- Closes the lower rear of an instrument's tower; taken off for service.
- Datum: top of the tower's foot z = 0; rear edge of the side walls y = 0, forward positive.
- It sits between two painted aluminium walls, 3.5 mm thick, with 89 mm between their inner faces. Extrusion scatter applies.
- Fixings at y = 9, z = 14 and 102: the left wall has 3.4 mm clearance holes, the right wall M3 threads. M3 × 8 screws go in from outside.
- Another panel begins at z = 116.
- A gearmotor inside comes to y = 3.
- No load but handling; splashes and drips.
- 500 a year, painted like the tower.

A flat plate would have nothing to screw to, since the fixings come through the side walls. So the panel is a channel: 1.5 mm DC01 steel, laser-cut, bent and powder coated, 115 mm high with 16 mm flanges. The sheet leaves 1.5 mm to the gearmotor.

Paint, bends and extrusion all vary, so a channel of exactly 89 mm would jam. I make it 87.8 mm wide and put all 1.2 mm of play on the right. The left flange has clinch nuts and is screwed tight to its wall. On the right the screws are tight in the wall's own threads, and their ends stand in 4.2 mm holes in the flange as pins. They hold the panel without pulling it across the gap.

Both flanges have the same holes. A gap of 0.5 mm stays at the top and at the bottom.

CAD program (OpenSCAD, mm):

```openscad
// Lower rear panel. Here z = 0 is its lower edge, 0.5 above the tower's foot; y runs rearward, and the walls' rear edge lies at y = 120.

$fn = 96;
eps = 0.01;

CLINCH_HOLE = 4.2;  // self-clinching nuts and standoffs M3
SHEET = 1.5;
PAD_Z = 64;
TOWER_HALF = 48;
TOWER_DEPTH = 120;
PROFILE_WALL = 3.5;
FOOT_T = 10;
PROFILE_Z = PAD_Z + FOOT_T;
REAR_SEAM_Z = 190;
REAR_FLANGE = 16;
REAR_SCREW_Y = 111;
REAR_SCREW_Z = [88, 176, 250, 440];
REAR_PLAY = 1.2;  // between the walls, for four powder coats and the scatter of bends and extrusion

REAR_HALF = TOWER_HALF - PROFILE_WALL;

z0 = PROFILE_Z + 0.5;
z1 = REAR_SEAM_Z - 0.5;

// A rectangle from y1 up to y0 whose corners at y0 are rounded.
module rounded_end(half, y0, y1, radius) {
    hull() {
        for (side = [-1, 1])
            translate([side * (half - radius), y0 - radius])
                circle(r = radius);
        translate([-half, y1])
            square([2 * half, y0 - radius - y1]);
    }
}

// A U of sheet whose web lies at y0, open toward y1.
module channel(half, y0, y1) {
    difference() {
        rounded_end(half, y0, y1, 2 * SHEET);
        rounded_end(half - SHEET, y0 - SHEET, y1 - eps, SHEET);
    }
}

difference() {
    translate([-REAR_PLAY / 2, 0, 0])
        linear_extrude(height = z1 - z0)
            channel(REAR_HALF - REAR_PLAY / 2, TOWER_DEPTH, TOWER_DEPTH - REAR_FLANGE);

    // Screw holes through both flanges
    for (z = REAR_SCREW_Z)
        if (z0 < z && z < z1)
            translate([0, REAR_SCREW_Y, z - z0])
                rotate([0, 90, 0])
                    cylinder(d = CLINCH_HOLE, h = 2 * (REAR_HALF + eps), center = true);
}
```
